The flat body of a drone is open at its nose and tail. One cover design closes both ends. Datum: the body's centre at half height, x toward the end in question.

- Two plates, 2 mm thick, end at x = 190 mm, where they are 110 mm wide. Their outer faces are 44 mm apart and their inner faces 40 mm. Their cut edges should be hidden.
- Two round spacers, 6 mm across, stand between the plates at x = 181, y = ±16 mm. The cover is lowered over them before the upper plate goes on, and must need no further fixing.
- Side shells end at x = 189.85 mm.
- Loads: knocks in handling and transport.
- Environment: outdoors, grass and dust.
- Needed: 40 a year.

A cover that takes knocks should be light and a little tough, and forty a year don't pay for a mould. I sinter it from PA12.

It is a hollow shell, open toward the body, reaching from x = 190.3 to 222 mm. At the plates it is 110 mm wide and 44 mm high, so it covers both cut edges flush with the outer faces. From there it tapers to a blunt tip 34 mm wide and 6 mm high. The walls are about 2 mm thick all along, and the end face at the tip is 4 mm.

Two eyes with 6.6 mm bores reach back between the plates and slip over the spacers. They are 39.7 mm high, so the upper plate traps them with 0.3 mm of play. Each eye runs into a 2 mm upright web that crosses the whole inside. A knock on the tip passes along these webs to the spacers, instead of bending the thin shell.

The model, in CadQuery:

```python
"""End cap."""

import cadquery as cq

SIDES = (-1, 1)
GAP = 0.3  # play of printed pieces
BODY_GAP = 40  # between the plates
END_X, END_Y = 190, 55
WALL, WALL_H = 2, BODY_GAP - GAP
EYE_BORE = 6.6
EYE_D = 9.8
CAP_SPACER = (181, 16)
CAP_ROWS = [(END_X + GAP, END_Y, -22, 22), (200, 45, -17, 21), (212, 30, -5, 17), (222, 17, 6, 12)]  # x, half width, bottom, top


def cap_body(rows):
    sections = [
        cq.Sketch()
        .rect(2 * half, top - bottom)
        .vertices()
        .fillet(1.5)
        .moved(cq.Location(cq.Vector(0, (top + bottom) / 2, x)))
        for x, half, bottom, top in rows
    ]
    return cq.Workplane("YZ").placeSketch(*sections).loft(ruled=True)


room = [(END_X - 1, END_Y - 2, -20, 20), (200, 42, -14, 19), (211, 28, -3, 15), (218, 19, 5, 11.5)]
webs = (
    cq.Workplane("XY")
    .pushPoints([(END_X, s * CAP_SPACER[1] * 0.9) for s in SIDES])
    .box(40, WALL, 2 * BODY_GAP, centered=(False, True, True))
    .intersect(cap_body([(x, half - 1, bottom + 1, top - 1) for x, half, bottom, top in CAP_ROWS]))
)

spacers = cq.Workplane("XY").pushPoints([(CAP_SPACER[0], s * CAP_SPACER[1]) for s in SIDES])
arms = spacers.box(END_X - CAP_SPACER[0] + 2, 3 * WALL, WALL_H, centered=(False, True, True), combine=False)
bores = (
    cq.Workplane("XY")
    .pushPoints([(CAP_SPACER[0], s * CAP_SPACER[1]) for s in SIDES])
    .circle(EYE_BORE / 2)
    .extrude(WALL_H / 2, both=True)
)
eyes = (
    cq.Workplane("XY")
    .pushPoints([(CAP_SPACER[0], s * CAP_SPACER[1]) for s in SIDES])
    .circle(EYE_D / 2)
    .extrude(WALL_H / 2, both=True)
    .union(cq.Workplane(obj=cq.Compound.makeCompound(arms.vals())))
    .cut(bores)
)

cap = cap_body(CAP_ROWS).cut(cap_body(room)).union(webs).union(eyes)

result = cap
```
